Please design the chassis that joins a 350 kg breaker to its wheels. x counts from the centre line, y back from the cover's face, z from the breaker's underside; the rails lie at z = -48.

- Breaker: 1080 mm wide, with M12 bolts at x = ±510, y = 85, 190, 445. Three M10 heads hang down, at x = -34 and 96, y = 95, and at x = -100, y = 218. So do three floor covers, 112 mm wide, at x = 0 and ±390, y = 138 to 258.
- Axles: M12 studs at y = 190 and 505, z = -22, with collars against x = ±560. Racking loads a wheel with 3.8 kN, 24 mm further out. Gussets beside each axle spread this inward.
- Locking beam: y = 75 to 160, below z = -6, with tongues out to x = ±610.
- Nut bridge: 340 x 70 mm, hung from y = 160 to 230.
- Racking screw and position rod, both 20 mm: they leave rearward at z = -25, x = 0 and 110. The screw's steady sits at y = 545, on M8 bolts at x = ±28, z = -22. One more M8 bolt passes the rear flange at x = -85, z = -22. The rod's feeler block, 30 x 25 mm, rises through the chassis at x = 110, y = 160 to 185.
- Rear sill: 3 mm sheet, welded under the rear flange, y = 540 to 590.
- Pole rods: at x = 0 and ±390, y = 390, they sink to z = -12 and are adjusted from below.

Yearly need: 800.

An upturned tray gives a flat seat for the breaker and upright flanges for the axles from one sheet. It is 5 mm S355, laser cut and folded on three sides. The flange holes are drilled after folding, so that bending tolerances don't shift the axles. It is zinc plated.

The flanges are 40 mm deep and end 8 mm above the rails. A loaded wheel bends its flange with 3.8 kN x 24 mm = 91 N m, which the gussets carry into the top sheet. The breaker backs that sheet only from x = ±540 inward; there the lever is 44 mm, and the gussets must carry 3.8 kN x 44 mm = 167 N m. The side flanges start at y = 163, 3 mm behind the beam, so its tongues pass freely.

Three large openings let the pole rods come down through the sheet and leave their nuts within reach. They also clear the floor covers, the third M10 head and the feeler block. Between them stand two 40 mm ribs, from which the nut bridge hangs.

Two 30 mm holes clear the M10 heads at y = 95. In the rear flange a 22 mm hole passes the screw and a 24 mm slot the position rod. The slot cuts the flange right through, and the sill welded below bridges it. Of the six 9 mm holes, those at x = -180, 180 and 250 take nothing and can be left out.

The part in OpenSCAD (millimetres):

```openscad
// Carriage. An upturned tray under the frame.

$fn = 96;
eps = 0.1;

CARRIAGE_W = 1120;
CARRIAGE_H = 40;
CARRIAGE_T = 5;
CARRIAGE_BEND = 7.5;
CARRIAGE_FRONT = 60;
CARRIAGE_BACK = 545;
TRAY_BOLT_X = -85;
STEADY_SCREW_X = 28;
TRAY_OPEN_X = 480;
TRAY_OPEN_YS = [125, 505];
TRAY_RIB = [135, 175];
WHEEL_YS = [190, 505];
AXLE_Z = -22;
MOUNT_X = 510;
MOUNT_YS = [85, WHEEL_YS[0], 445];  // four M12 mounts on 1020 x 360, and two at the front axles
TIES = [[194.5, 420], [194.5, 320], [95, 16.5]];
TIE_BOLT_XS = [-34, 96];
RACK_Z = -25;
RACK_D = 20;
BEAM_Y = 75;
BEAM_W = 85;
BEAM_BACK = BEAM_Y + BEAM_W;
FEELER_X = 110;

t = CARRIAGE_T;
relief = CARRIAGE_BACK - CARRIAGE_BEND - 2 * t;
flat = CARRIAGE_W / 2 - CARRIAGE_BEND - t;

// A rectangle hanging from the x axis, with its top corners rounded.
module arch(w, h, r) {
    hull() {
        for (hand = [-1, 1])
            translate([hand * (w / 2 - r), -r]) circle(r);
        translate([-w / 2, -h]) square([w, h - r]);
    }
}

// The section of a sheet folded down at both sides, w wide over the flanges.
module folded(w) {
    difference() {
        arch(w, CARRIAGE_H, CARRIAGE_BEND + t);
        translate([0, -t]) arch(w - 2 * t, CARRIAGE_H, CARRIAGE_BEND);
    }
}

module oblong(u0, u1, v0, v1, radius) {
    offset(r = radius) offset(delta = -radius)
        translate([u0, v0]) square([u1 - u0, v1 - v0]);
}

// Extrudes a sketch from z0 to z1.
module slab(z0, z1) {
    translate([0, 0, z0]) linear_extrude(z1 - z0) children();
}

// Holes right through the tray, along Z.
module holes(d, places) {
    for (place = places)
        translate([place[0], place[1], -t - eps]) cylinder(d = d, h = t + 2 * eps);
}

// A hole through the back flange.
module drill_back(d, x, z) {
    translate([x, CARRIAGE_BACK + eps, z]) rotate([90, 0, 0])
        cylinder(d = d, h = t + 2 * eps);
}

difference() {
    union() {
        translate([0, relief, 0]) rotate([90, 0, 0])
            linear_extrude(relief - CARRIAGE_FRONT) folded(CARRIAGE_W);
        translate([-flat, 0, 0]) rotate([90, 0, 90])
            linear_extrude(2 * flat) intersection() {
                folded(2 * CARRIAGE_BACK);
                translate([relief - t, -CARRIAGE_H]) square(CARRIAGE_H);
            }
    }

    // the beam's bolts pass in front of the flanges
    for (hand = [0, 1]) mirror([hand, 0, 0])
        slab(-CARRIAGE_H - eps, eps)
            oblong(flat - 2 * t, CARRIAGE_W, 0, BEAM_BACK + 3, 3);

    for (span = [[-TRAY_OPEN_X, -TRAY_RIB[1]], [-TRAY_RIB[0], TRAY_RIB[0]], [TRAY_RIB[1], TRAY_OPEN_X]])
        slab(-t - eps, eps)
            oblong(span[0], span[1], TRAY_OPEN_YS[0], TRAY_OPEN_YS[1], 20);

    // passes the position rod
    translate([FEELER_X - RACK_D / 2 - 2, relief, -CARRIAGE_H - eps])
        cube([RACK_D + 4, CARRIAGE_BACK - relief + eps, CARRIAGE_H + 2 * eps]);

    holes(13.5, [for (x = [-MOUNT_X, MOUNT_X], y = MOUNT_YS) [x, y]]);
    holes(30, [for (x = TIE_BOLT_XS) [x, TIES[2][0]]]);

    for (y = WHEEL_YS)
        translate([-CARRIAGE_W / 2 - eps, y, AXLE_Z]) rotate([0, 90, 0])
            cylinder(d = 12.5, h = CARRIAGE_W + 2 * eps);

    for (x = [-180, TRAY_BOLT_X, -STEADY_SCREW_X, STEADY_SCREW_X, 180, 250])
        drill_back(9, x, AXLE_Z);
    drill_back(RACK_D + 2, 0, RACK_Z);
}
```
